- One of a pair on a sprung castor under a 400 kg indoor robot.
- The axle is 75 mm above the floor.
- Measured from the wheel's inner face, two 6002 bearings (15 × 32 × 9 mm) sit at 0 to 9 and 18 to 27 mm. A 20 mm cap on the axle's end starts at 27.2 mm.
- The bearings must stay tight in the wheel for years.
- Load: 415 N on the castor at rest and 780 N when its spring travel reaches the buffer. On a sill one wheel may take all of it.
- Speed up to 0.7 m/s. Floors are wet-mopped.
- Eight a year.

Damp decides the material. Nylon takes up water and grows, which would loosen a pressed bearing. Acetal hardly does, so the bearings can go straight into the plastic with 0.08 mm of interference.

Eight wheels are turned from rod, 150 mm across and 30 mm wide. The bore narrows to 27 mm between the bearings and gives each a shoulder. The outer seat runs on for 3 mm past its bearing, so the axle cap lies partly inside the wheel.

Both rims have 4 mm chamfers, so that no sharp corner scrubs the floor when the castor swivels. The outer face has a shallow dish, 4 mm deep.

The part in OpenSCAD (millimetres):

```openscad
// Castor wheel.

$fn = 240;
eps = 0.01;

castor_d = 150;
castor_w = 30;

bearing_6002 = [15, 32, 9];  // bore, outside diameter, width
driven = 0.08;
edge = 0.5;  // lead-in chamfer

// Bore and depth for a pressed outer ring.
seat = bearing_6002[1] - driven;
width = bearing_6002[2];

dish_inner = 68;
dish_outer = 112;
dish_depth = 4;

castor_cap_z = castor_w - 3;
bore = 27;
tread_chamfer = 4;

// Half section of the wheel: radius, z.
module wheel_section() {
    r = castor_d / 2;
    rs = seat / 2;
    rb = bore / 2;
    top_seat = castor_cap_z - width;

    polygon([
        [rs, edge],
        [rs + edge, 0],
        [r - tread_chamfer, 0],
        [r, tread_chamfer],
        [r, castor_w - tread_chamfer],
        [r - tread_chamfer, castor_w],
        [rs + edge, castor_w],
        [rs, castor_w - edge],
        [rs, top_seat],
        [rb + edge, top_seat],
        [rb, top_seat - edge],
        [rb, width + edge],
        [rb + edge, width],
        [rs, width]
    ]);
}

// A ring-shaped hollow with walls at 45 degrees, in the face at z.
module dish_section(z) {
    r0 = dish_inner / 2;
    r1 = dish_outer / 2;
    h = dish_depth;

    polygon([
        [r0, z],
        [r0 + h, z - h],
        [r1 - h, z - h],
        [r1, z],
        [r1, z + eps],
        [r0, z + eps]
    ]);
}

module castor_wheel() {
    rotate_extrude()
        difference() {
            wheel_section();
            dish_section(castor_w);
        }
}

castor_wheel();
```
